When a 14.6 kg drone drops onto its skids, this leg carries the larger share of one side. It joins a turning shaft under the belly to a skid 288 mm away. All distances are in mm from the shaft's axis.

- Inner end: a socket of 12.1 bore, its floor at 10 and its mouth at 34, with a 5 mm cross pin at 17, square to both shaft and leg.
- Outer end: the skid's fitting has a shoulder at 270 and a spigot of 9.9 diameter, 15 long, pointing inward.
- Worst load: 160 N across the leg at the skid's axis, in the direction in which the leg swings. The leg may flex, but must not take a set.
- Folded, it lies in a 25 m/s airstream.
- 24 a year.

The leg is a cantilever, worst where it leaves the socket: 160 N x 254 mm = 40.6 N m. The socket sets 12 mm outside, so wall and alloy are what I can choose.

A 1.5 mm wall gives 116 mm³ and 350 MPa. A 1 mm wall would give 463 MPa, too close to the yield of 7075-T6 at about 500. The softer 6061 would yield in either. So it is drawn 7075 tube, 12 x 1.5 mm, sawn to 260 mm.

The pin's 5 mm hole lies 7 mm from the inner end, deep in the socket, whose wall has by then taken most of the bending: 40.6 N m x 7 / 24 leaves about 12 N m there. The outer end is bored to 10.0 mm for 16 mm, to take the spigot with glue. That thins the wall to 1 mm, but the bending there is only 5.4 N m, or 62 MPa. Paint protects the outside.

The model, in CadQuery:

```python
"""Front strut."""

import cadquery as cq

BOND = 0.1  # glue line
LEG = 288
FRONT_STRUT = (12, 1.5)
FOOT = 18
FOOT_SPIGOT = (9.9, 15)
STRUT_SOCKET = (10, 34)
STRUT_PIN = 17
SKID_PIN = 5

STRUT_END = LEG - FOOT
FOOT_SEAT = (FOOT_SPIGOT[0] + BOND, FOOT_SPIGOT[1] + 1)
size = FRONT_STRUT

tube = (
    cq.Workplane("YZ", origin=(STRUT_SOCKET[0], 0, 0))
    .circle(size[0] / 2)
    .circle(size[0] / 2 - size[1])
    .extrude(STRUT_END - STRUT_SOCKET[0])
)
pin = cq.Workplane("XZ", origin=(STRUT_PIN, 0, 0)).circle(SKID_PIN / 2).extrude(10, both=True)
seat = (
    cq.Workplane("YZ", origin=(STRUT_END - FOOT_SEAT[1], 0, 0))
    .circle(FOOT_SEAT[0] / 2)
    .extrude(FOOT_SEAT[1])
)

result = tube.cut(pin).cut(seat)
```
